The straight upper arm of a robot needs its main member, 300 a year. Distances count from the shoulder axis. At the bottom it enters a casting's bore of 144.6 mm between 132 and 174, round a plug 137.4 mm across that reaches to 194; twelve M8 screws at 155 pass through it into the plug. At the top, the elbow's spigot, 137.4 mm across and 38 long, enters up to a shoulder at 730, with twelve M6 screws at 712. Both circles start 15° from the line of two 8 mm dowels at the same heights, which keep the elbow axis parallel to the shoulder's. Between the ends a spring mechanism fills 134.6 mm, and a cable conduit beside the spring reaches 67.5 mm from the tube's axis. Bending reaches 830 N m at rest and 1600 in an emergency stop.

The mechanism inside sets the bore: 136 mm clears it by 0.7 mm all round, and the conduit by 0.5. With a 5 mm wall that makes a 146 mm tube. A constant section needs no casting, so I buy drawn 6061-T6 and machine only its ends.

Drawn tube isn't round enough to fit spigots. The lower end is turned to 144.5 mm outside, and both ends are bored to 137.5, which leaves 0.08 mm of play on plug and spigot. The weakest section is the lower screw circle, where the wall is 3.5 mm and twelve 9 mm holes take a quarter of it. In an emergency stop it sees about 1600 N m / 40 cm³ = 40 MPa before the holes' own stress peaks, well under the alloy's yield.

The dowel holes are reamed on one line in a jig, together with the screw holes, because they set the elbow's angle.

The part in build123d (millimetres):

```python
"""Arm tube."""

from functools import cache
from types import SimpleNamespace
from build123d import *

ROOT_NECK_R, ROOT_NECK_TOP = 80, 174  # outer radius and top of the lower casting's neck
TUBE_D, TUBE_WALL, TUBE_FROM, TUBE_TO = 146, 5, 132, 730
TUBE_BORE = TUBE_D - 2 * TUBE_WALL
TUBE_SPIGOT, TUBE_SOCKET = TUBE_D - 1.5, TUBE_BORE + 1.5  # its ends are turned and bored true
ELBOW_SPIGOT_L, TUBE_SCREWS, TUBE_DOWEL, ROOT_SCREW_Z, ELBOW_SCREW_Z = 38, 12, 8, 155, 712
PLUG_TOP = 194
CLEAR = {3: 3.4, 4: 4.5, 5: 5.5, 6: 6.6, 8: 9, 10: 11, 12: 13.5}
ABOVE = Location()


def lift(z):
    return Pos(0, 0, z)


def spin(degrees):
    return Rot(0, 0, degrees)


def angles(count, start=0):
    return [start + 360 * k / count for k in range(count)]


def radial(r, degrees, z):
    """Places on a cylinder, each looking outward."""
    return [spin(a) * Pos(r, 0, z) * Rot(0, 90, 0) for a in degrees]


def turned(outline, at=ABOVE, corner=chamfer):
    """A solid of revolution about z; a third number in a corner (radius, z) breaks it."""
    with BuildPart() as solid:
        with BuildSketch(Plane.XZ) as section:
            with BuildLine():
                Polyline(*[p[:2] for p in outline], close=True)
            make_face()
            for r, z, size in [p for p in outline if len(p) == 3]:
                corner(section.vertices().sort_by_distance((r, z, 0))[0], size)
        revolve(axis=Axis.Z)
    return at * solid.part


def holes(places, d, depth, thread=0, pitch=0, sink=0, bore=None, ream=False):
    """Holes that go in against each place's z. thread: the tapped length; sink: a countersink's diameter; bore: a counterbore's diameter and depth."""
    return [SimpleNamespace(place=place, d=d, depth=depth, thread=thread, pitch=pitch, sink=sink, bore=bore, ream=ream) for place in places]


def drills(hole_list):
    """What the holes take away."""
    cutters = []
    for h in hole_list:
        mouth = [(h.d / 2, 0)]
        if h.thread:
            mouth = [((h.d + h.pitch) / 2, 0), ((h.d + h.pitch) / 2, -h.thread), (h.d / 2, -h.thread)]
        elif h.sink:
            mouth = [(h.sink / 2, 0), (h.d / 2, (h.d - h.sink) / 2)]
        elif h.bore:
            mouth = [(h.bore[0] / 2, 0), (h.bore[0] / 2, -h.bore[1]), (h.d / 2, -h.bore[1])]
        cutters.append(turned([(0, 0), *mouth, (h.d / 2, -h.depth), (0, -h.depth)], h.place * spin(37)))
    return cutters


ELBOW_SCREWS = radial(TUBE_D / 2, angles(TUBE_SCREWS, 15), ELBOW_SCREW_Z)
ROOT_DOWEL, ELBOW_DOWEL = radial(ROOT_NECK_R, [0], ROOT_SCREW_Z)[0], radial(TUBE_D / 2, [0], ELBOW_SCREW_Z)[0]  # they keep the elbow's axis parallel to the shoulder's


def arm_tube_blank():
    socket, spigot, plug, elbow = TUBE_SOCKET / 2, TUBE_SPIGOT / 2, PLUG_TOP + 1, TUBE_TO - ELBOW_SPIGOT_L - 1
    return turned([(socket, TUBE_FROM, 0.6), (spigot, TUBE_FROM, 0.6), (spigot, ROOT_NECK_TOP + 1), (TUBE_D / 2, ROOT_NECK_TOP + 4), (TUBE_D / 2, TUBE_TO, 0.6),
                   (socket, TUBE_TO, 0.6), (socket, elbow), (TUBE_BORE / 2, elbow - 3), (TUBE_BORE / 2, plug + 3), (socket, plug)])


def arm_tube_holes():
    return (holes(radial(TUBE_D / 2, angles(TUBE_SCREWS, 15), ROOT_SCREW_Z), CLEAR[8], TUBE_WALL + 1) + holes(ELBOW_SCREWS, CLEAR[6], TUBE_WALL + 1)
            + holes([ROOT_DOWEL * lift(TUBE_D / 2 - ROOT_NECK_R), ELBOW_DOWEL], TUBE_DOWEL + 0.02, TUBE_WALL + 1, ream=True))


@cache
def make_arm_tube():
    with BuildPart() as tube:
        add(arm_tube_blank())
        add(drills(arm_tube_holes()), mode=Mode.SUBTRACT)
    return tube.part


result = make_arm_tube()
```
